The plate that closes one end of a heavy vehicle's welded frame and carries an electrical cabinet on its outside. Datum: middle of the lower edge, seen from outside.

- Fits between side walls 2,944 apart, under a deck plate 680 up. Two long webs, 660 apart inside, meet its back.
- Cabinet: eight M16 screws put in from behind, at 760 and 1,280 either side, 77 and 578 up.
- Mounting plate for the drives: M10 at 0 and 1,122 either side, 225 and 475 up. It sheds about 500 W into the wall.
- Three small units, 72 up, centred at -300, 220 and 420, each on two M6 screws 168 apart.
- Cables to the centre bay: a bundle each side, from 181 to 313 out and 517 to 631 up. Corner cables: a bundle 50 across, 1,380 out and 560 up. Foam plugs will seal both.
- IP54 cabinet; 20 a year.

This wall is structure, mounting face and heat sink in one, so I make it from 60 mm S235 plate, flame-cut and welded in. The thick plate spreads the drives' 500 W into the frame without a fan.

Two windows of 150 x 136 pass the bay cables. Their outer edges stop 5 short of the long webs' inner faces, so the cables run straight on beside the webs. Two 80 round holes serve the corners, with 15 left for foam round the cables. The rounded windows and round holes give the foam plugs a plain edge to seal on.

Cabinet screws go through 17.5 clearance holes, as they come from inside the frame. Everything else mounted outside uses blind threads: M10 21 deep, M6 14 deep. None breaks through, so the cabinet needs no further sealing there. Holes are drilled after cutting, and the cut edges are broken.

CAD program (build123d, mm):

```python
"""End wall."""

from build123d import *

WIDTH = 3080
HEIGHT = 970
CLEARANCE = 170  # under the lowered body
EDGE_BREAK = 0.5  # on the cut edges of plates that a hand meets
DECK_T = 100
SKIN_T = 20
DECK_LIP = 8
BODY_W = WIDTH - 2 * DECK_LIP
WEB_H = HEIGHT - CLEARANCE - DECK_T - SKIN_T
SIDE_T = 60
END_T = 60
INNER_W = BODY_W - 2 * SIDE_T
WAY_X = 250
WAY_W = 150
WAY_Z = 572
WAY_H = 136
CORNER_WAY, CORNER_WAY_D = (1380, 560), 80
CAB_H = 655
CAB_PLATE_T = 12
CLEAT_HOLE = 65
CLEAT_X = (-1280, -760, 760, 1280)
BACKPLATE_Z = 315
BACKPLATE_HOLES = [(x, y) for x in (-1122, 0, 1122) for y in (-90, 160)]
MODULE_SCREWS = 168
FUSE_BOX_AT = (-300, 72)
CHOPPER_AT = (220, 72)
FUSE_BLOCK_AT = (420, 72)
PITCH = {3: 0.5, 4: 0.7, 5: 0.8, 6: 1, 8: 1.25, 10: 1.5, 12: 1.75, 16: 2, 20: 2.5}
CLEAR = {3: 3.4, 4: 4.5, 5: 5.5, 6: 6.6, 8: 9, 10: 11, 12: 13.5, 16: 17.5, 20: 22}
UPRIGHT = (Align.CENTER, Align.MIN)
SIGNS = (-1, 1)


def pair(span, at=(0, 0)):
    return [(at[0] + i * span / 2, at[1]) for i in SIGNS]


def tapped(d, depth, pitch=None):
    """A blind thread at each current location, with the tap drill's hole three pitches deeper."""
    pitch = pitch or PITCH[d]
    Hole(d / 2, depth)
    Hole(round(d - pitch, 1) / 2, depth + 3 * pitch)


def break_edges(plate, underside=True):
    """All round a plate's outline and its cut openings."""
    levels = plate.edges().group_by(Axis.Z)
    chamfer(levels[-1] + levels[0] if underside else levels[-1], EDGE_BREAK)


CLEAT_HOLES = [(x, z) for z in (CAB_PLATE_T + CLEAT_HOLE, CAB_H - CAB_PLATE_T - CLEAT_HOLE) for x in CLEAT_X]
WALL_UNIT_HOLES = [p for at in (FUSE_BOX_AT, CHOPPER_AT, FUSE_BLOCK_AT) for p in pair(MODULE_SCREWS, at)]

with BuildPart() as wall:
    with BuildSketch():
        Rectangle(INNER_W, WEB_H, align=UPRIGHT)
        with Locations(*pair(2 * WAY_X, (0, WAY_Z))):
            RectangleRounded(WAY_W, WAY_H, 20, mode=Mode.SUBTRACT)
        with Locations(*pair(2 * CORNER_WAY[0], (0, CORNER_WAY[1]))):
            Circle(CORNER_WAY_D / 2, mode=Mode.SUBTRACT)
    extrude(amount=END_T)
    break_edges(wall)
    with Locations(*CLEAT_HOLES):
        Hole(CLEAR[16] / 2)
    with Locations(*[(x, BACKPLATE_Z + y, END_T) for x, y in BACKPLATE_HOLES]):
        tapped(10, 21)
    with Locations(*[(*p, END_T) for p in WALL_UNIT_HOLES]):
        tapped(6, 14)

result = wall.part
```
